- Links a push rod to the sliding sleeve of a fire nozzle, across the gap between them.
- Datum: the jet's axis; distances are radial.
- Sleeve: aluminium, with a round pocket 25 mm across whose floor lies at 50, and an M8 thread in its middle.
- Rod: 20 mm bronze, parallel to the jet, with its axis at 112. Its end has flats 8 mm either side of that axis and an 8.2 mm cross hole.
- The rod pushes or pulls with 500 N, at most 700 when it runs onto a stop. Stroke 30 mm.
- Behind, a fixed tube comes within 18 mm of the cross hole's axis.
- Spray, grit, outdoors.
- 120 a year.

The rod's force acts 62 mm above the sleeve, so the joint must resist tipping: 700 × 0.062 = 43 N m. I make a hollow post that one long M8 screw clamps between rod and sleeve. There is no weld to distort the sleeve, and it comes apart with one key.

The foot is 24 mm across and sits in the pocket. Against its edge, about 3.8 kN of screw tension keeps it from tipping over. The pocket is 1 mm wider than the foot, so friction must also hold the 700 N; at a coefficient of 0.15 that takes 4.7 kN. A stainless M8, tightened as usual, gives about 12 kN. Above 66 mm the post tapers to 16 mm, and it ends at 104 mm on the rod's flat. The flat is 12 mm wide, so the post overhangs it by 2 mm on each side, which does no harm. The bore is 8.2 mm throughout.

The weakest section is the foot of the slim part. There 700 × 40 mm gives about 75 MPa if the rod's end lends no support. The clamping load adds 12 kN on 148 mm², or 81 MPa. Together that is 156 MPa, about three quarters of 304's yield of some 205 MPa. A slim part of 13 mm, close to the flat's width, would be too weak: its sum is 154 + 150 = 304 MPa, about half over the yield. The 700 N limit still matters. It is turned from bar.

The part in build123d (millimetres):

```python
"""Sleeve post."""

from math import dist
from build123d import *

SLEEVE_D = 104
ROD_H = 112
POST_FOOT = (24, 16)


def outline(corners, plane=Plane.XY):
    """A closed outline; a corner's third number is its radius."""
    with BuildSketch(plane) as sketch:
        Polygon(*[c[:2] for c in corners], align=None)
        for corner in corners:
            if len(corner) > 2:
                fillet(sketch.vertices().sort_by_distance((*corner[:2], 0))[0], corner[2])
    return sketch.sketch


def stepped(start, outside, inside=(), edge=0.5):
    """The half section of a turned piece along z. Each step is (d, end) or, for a cone, (d, d at its end, end); square outer corners get a chamfer."""
    def run(steps):
        z, spots = start, []
        for step in steps:
            spots += [(step[0] / 2, z), (step[-2] / 2, step[-1])]
            z = step[-1]
        return spots

    spots = run(outside) + run(inside or [(0, outside[-1][-1])])[::-1]
    spots = [p for p, q in zip(spots, spots[1:] + spots[:1]) if dist(p, q) > 1e-6]
    corners = []
    for a, b, c in zip(spots[-1:] + spots, spots, spots[1:] + spots[:1]):
        cross = ((b[0] - a[0]) * (c[1] - b[1]) - (b[1] - a[1]) * (c[0] - b[0])) / (dist(a, b) * dist(b, c))
        if cross > 0.95 and b[0] > 0 and edge and min(dist(a, b), dist(b, c)) >= 2.4 * edge:
            corners += [tuple(u + (v - u) * edge / dist(b, p) for u, v in zip(b, p)) for p in (a, c)]
        elif abs(cross) > 1e-6:
            corners.append(b)
    return outline(corners, Plane.XZ)


POST_SEAT = SLEEVE_D / 2 - 2

with BuildPart() as part:
    revolve(stepped(POST_SEAT, [(POST_FOOT[0], POST_SEAT + POST_FOOT[1]), (POST_FOOT[0], 16, POST_SEAT + POST_FOOT[1] + 6), (16, ROD_H - 8)], [(8.2, ROD_H - 8)]), Axis.Z)

result = part.part
```
